- Job: stiffen a lifting rocker where a round cross bar sticks out of its plate. Two stand on each face, on opposite sides of the bar; 160 a year.
- Datum: the rocker's mid-plane and the bar's axis.
- Plate: 19.05 thick, flat for 80 from the bar's axis along the line where the webs stand.
- Bar: 38.1 diameter, alloy steel.
- A lift rod pulls each end of the bar 247 out. At full lift the pull is 9.2 kN, nearly square to the plane in which the webs lie. Fully lowered it is 10.7 kN.
- Bending stress in the bar is to stay below 280 MPa.
- The edge of another plate runs parallel to the webs, 24 from the bar's axis.
- The rod's eye and its nut need the last 53 of the bar free.

At full lift the pull is nearly square to the webs, so their thickness counts more than their width. The bar alone would see 9.2 kN × 237 mm / 5,430 mm³ = 400 MPa at the plate.

Two webs of 19.05 raise the section to about 8,600 mm³ and bring that down to 250. Webs of half the thickness would leave about 375. The full 19.05 still clears the neighbouring plate's edge by 14.

Each web is 53 wide at the plate, so it reaches 72 from the bar's axis. It tapers to 1 at its tip, 130 from the mid-plane. There the bar is on its own again: 10.7 kN × 117 mm / 5,430 mm³ = 231 MPa. The taper lets the stiffness fade out and leaves the rod's eye free.

It is laser-cut from S355 plate and welded along both straight edges. The bar is 42CrMo4, which hardens and can crack beside a cold weld, so the joint is preheated to about 250 °C and cools slowly under a blanket.

CAD program (CadQuery, mm):

```python
"""Rocker web. Stands on the rocker's plate and runs out along the cross bar.

x leads away from the bar along the plate's face, and y out along the bar's surface.
The rocker's mid-plane lies at y = -9.525, and the bar's axis at x = -19.05, z = 9.525.
"""

import cadquery as cq

T19 = 19.05
CROSS_BAR_D = 38.1
WEB_Y = 130
WEB_REACH = 72

wide, long = WEB_REACH - CROSS_BAR_D / 2, WEB_Y - T19 / 2

result = (
    cq.Workplane("XY")
    .polyline([(0, 0), (wide, 0), (wide, 6), (1, long), (0, long)])
    .close()
    .extrude(T19)
)
```
